- Carries reagent from a soft hose to a point above an open sample tube.
- Datum: the centre of the tube's mouth, with the tube upright. The smallest mouth is 6 mm wide.
- Holder: a level bore of 2.1 mm, 19.5 mm above the mouth, from 15.5 to 23 mm in front of the tube's axis. An M3 set screw from above clamps the cannula in it.
- Hose: 1.6 mm bore, silicone, pushed on in front of the holder.
- Gripper fingers wait above, 32 mm over the mouth.
- The holder slides sideways by 35 mm over open tubes, so a hanging drop, up to 3 mm long, must not touch a rim.
- Liquid: watery reagents at about 0.5 bar. Nothing may corrode into the sample.
- Yearly need: 25.

The tip stands 6 mm above the mouth. A 3 mm drop then clears the rim by 3 mm, and the dose falls in as a short free jet.

From there the tube rises 13.5 mm to the holder's axis, turns through 90° and runs level, 32 mm from the tube's axis to its end. That leaves 9 mm in front of the holder for the hose. The bend has a 5 mm radius, 2.5 times the diameter, and ends well before the holder, so only straight tube lies in the bore. The set screw there bears on a 0.4 mm wall, so it is tightened only lightly. The cannula's top is 20.5 mm over the mouth, clear of the fingers.

The stock is 316 capillary tube, 2 mm outside with a 0.4 mm wall. It resists reagents, slides into the 2.1 mm bore and stretches the hose enough to grip. One bend makes the part, with no joint in the wetted path. It is then passivated.

The part in CadQuery (millimetres):

```python
"""Cannula. The origin is the middle of its tip, 6 mm above the centre of the tube's mouth; z points up, and the hose's end lies toward -y. MOUTH_Z and DOSING_Z, the holder's axis, are heights above the bench."""

import cadquery as cq

MOUTH_Z = 338
DOSING_Z = 357.5
CANNULA_D = 2
CANNULA_WALL = 0.4
CANNULA_R = 5
CANNULA_L = 32
CANNULA_TIP = MOUTH_Z + 6  # a hanging drop, 3 mm long, clears the rim; the dose goes in as a free jet, and the pump then draws back

high = DOSING_Z - CANNULA_TIP
path = (
    cq.Workplane("YZ")
    .moveTo(0, 0)
    .lineTo(0, high - CANNULA_R)
    .tangentArcPoint((-CANNULA_R, CANNULA_R))
    .lineTo(-CANNULA_L, high)
)

result = (
    cq.Workplane("XY")
    .circle(CANNULA_D / 2)
    .circle(CANNULA_D / 2 - CANNULA_WALL)
    .sweep(path)
)
```
